The bench under our seated robot has a recess in its top, where the hips go. One a year: the lining that closes this recess and keeps fingers away from the electronics below.

Origin is the robot's column; heights count from the tops of two cross rails, 90 in front of it and 110 behind. Each rail has M5 nuts 235 to either side. The column's collar, 110 across, rises through the lining. The bench top's underside is 62 above the rails. Its opening is 554 wide, ends 140 behind the column and is open to the front, where the front panel's inner face lies at 105. Frame tubes stand 280.5 to either side.

The robot's weight goes through the column, not through this part. There is mains voltage in the bench, so it needs an M4 earth connection.

It only has to close a gap, so 1.5 mm DC01 sheet is enough. The blank is laser-cut, and three walls are folded up on the brake with 2 mm inside radii. The front stays open, where the front panel covers the floor's edge.

The walls' inner faces stand at 277 to each side and 140 behind, in line with the opening above. They reach the full 62 mm to the underside of the top. The outer faces then clear the frame tubes by 2 mm. The rear corners are left open, so the folds don't meet and no welding is needed.

A 112 hole passes the collar with 1 mm all round. Four 5.5 holes match the nuts in the rails. An M4 stud is pressed in for the earth lead, and its spot stays free of paint.

The part in FreeCAD (millimetres):

```python
"""Seat pan."""

import math

import FreeCAD as App
import Part
from FreeCAD import Vector

CLEAR = {2: 2.4, 2.5: 2.9, 3: 3.4, 4: 4.5, 5: 5.5, 6: 6.6, 8: 9, 10: 11}
BENCH_FRONT = -106.5
BENCH_TOP = 640
PANEL = 1.5
TUBE = 30
FRAME_FRONT = BENCH_FRONT + PANEL + TUBE / 2
FRAME_TOP = BENCH_TOP - PANEL
WELL_X = 277
WELL_Z = 578
WELL_BACK = 140
SEAT_RAIL_Y = 110
PAN_SCREWS_X = (-235, 235)
STUD = 4
EARTH_AT = {"Back panel": (-470, 380), "Front panel": (-120, 500), "Side panel": (0, 480), "Top panel": (-450, 235), "Seat pan": (-170, 40),
            "Shelf": (-108, 152), "Seat plate": (-100, 60)}
COLLAR_D = 110
X = Vector(1, 0, 0)
Y = Vector(0, 1, 0)
Z = Vector(0, 0, 1)


def screw_holes(points, m=5):
    return [Part.makeCylinder(CLEAR[m] / 2, PANEL + 2, Vector(x, y, -1)) for x, y in points]


def stud_hole(panel):
    x, y = EARTH_AT[panel]
    return Part.makeCylinder(STUD / 2, PANEL + 2, Vector(x, y, -1))


PAN_SCREWS = [(x, y) for x in PAN_SCREWS_X for y in (FRAME_FRONT, SEAT_RAIL_Y)]
PAN_BEND, PAN_H = 2, FRAME_TOP - WELL_Z + PANEL


def bent_up(reach, origin, out):
    """Section of a wall that is folded up from a floor, with its inner face at reach from origin along out."""
    def at(u, v):
        return origin + out * u + Z * v

    u, v = reach - PAN_BEND, PANEL + PAN_BEND
    outer = PAN_BEND + PANEL
    c = math.sqrt(0.5)
    a, b = at(u, 0), at(reach + PANEL, v)
    top_out, top_in = at(reach + PANEL, PAN_H), at(reach, PAN_H)
    d, e = at(reach, v), at(u, PANEL)
    edges = [
        Part.Arc(a, at(u + outer * c, v - outer * c), b).toShape(),
        Part.LineSegment(b, top_out).toShape(),
        Part.LineSegment(top_out, top_in).toShape(),
        Part.LineSegment(top_in, d).toShape(),
        Part.Arc(d, at(u + PAN_BEND * c, v - PAN_BEND * c), e).toShape(),
        Part.LineSegment(e, a).toShape(),
    ]
    return Part.Face(Part.Wire(edges))


front, back, half = BENCH_FRONT + PANEL, WELL_BACK - PAN_BEND, WELL_X - PAN_BEND
pan = Part.makeBox(2 * half, back - front, PANEL, Vector(-half, front, 0))
collar_hole = Part.makeCylinder(COLLAR_D / 2 + 1, PANEL + 2, Vector(0, 0, -1))
pan = pan.cut([collar_hole, stud_hole("Seat pan")] + screw_holes(PAN_SCREWS))

walls = []
for way in (1, -1):
    walls.append(bent_up(WELL_X, Vector(0, front, 0), X * way).extrude(Y * (back - front - 2)))
walls.append(bent_up(WELL_BACK, Vector(2 - half, 0, 0), Y).extrude(X * (2 * half - 4)))

result = pan.multiFuse(walls).removeSplitter()
Part.show(result)
```
